This is the load bed of a small farm cart that carries 200 kg of crates. It is also the lid over the cart's electronics.

Datum: the middle of the frame, with z = 0 at the frame's top.

- Supports at z = 0 (the ledges 2 mm lower, under their gaskets and a 2 mm steel spacer ring round each fixing): side ledges at y ±255 to ±278 along the cart; cross walls at x ±92 to ±94; ledges at x ±318 to ±340; cross tubes at x ±380 to ±440.
- Foam gaskets on the ledges must be drawn down evenly by M5 fixings at (±170, ±268), (±500, ±268) and (±331, ±85).
- A rubber mat is glued on top, so nothing may stand proud.
- An end plate is welded across each end at x ±560. A 16 mm steel tube is welded along each side, centred at y ±290, z −15.
- Rain must drip off outside the side ledges.
- 200 a year.

The frame already supports the bed at short intervals, so a plain sheet will do. The longest open span is 286 mm, from a cross wall to the next cross tube; the ledge between them is not counted, as it is firm only at its two spacer rings. With 200 kg spread over the bed, a 1.9 mm sheet is stressed to 0.0031 × 286² / 8 ÷ (1.9² / 6) = 53 MPa. Crates standing on half the area double that to 106 MPa, which DC01 still bears, as it yields at 140 or more.

The sheet is laser cut and folded into a shallow channel, 1,120 long and 564 wide. Its flanges come down 20 mm outside the side ledges with about 2 mm of clearance. They shed the rain, stiffen the long edges and give the side tubes a face to be welded to.

Twelve 5 mm holes take studs pressed in flush from above. The mat then lies flat, and the nuts pull the gaskets down from below.

The model, in CadQuery:

```python
"""Deck. Heights are from the ground, so the frame's top is at z = 652."""

import cadquery as cq

DECK_T = 1.9
FRAME_TOP = 652
DECK_X, DECK_Y, DECK_LOW = 560, 282, 634
DECK_Z = FRAME_TOP + DECK_T
DECK_STUDS = [(x, y) for x in (-500, -170, 170, 500) for y in (-268, 268)]
TRAY_STUDS = [(x, y) for x in (-331, 331) for y in (-85, 85)]  # they draw the deck down on the gaskets of the ledges at x ±318 to ±340


def block(width, top, radius):
    """A block from the deck's low edge up to top, with its long upper edges rounded."""
    return (
        cq.Workplane("XY", origin=(0, 0, DECK_LOW))
        .box(2 * DECK_X, width, top - DECK_LOW, centered=(True, True, False))
        .edges("|X and >Z")
        .fillet(radius)
    )


# The folded sheet: inside bend radius equal to the thickness
result = (
    block(2 * DECK_Y, DECK_Z, 2 * DECK_T)
    .cut(block(2 * (DECK_Y - DECK_T), FRAME_TOP, DECK_T))
    .faces(">Z")
    .workplane(origin=(0, 0, DECK_Z))
    .pushPoints(DECK_STUDS + TRAY_STUDS)
    .hole(5, 5)
)
```
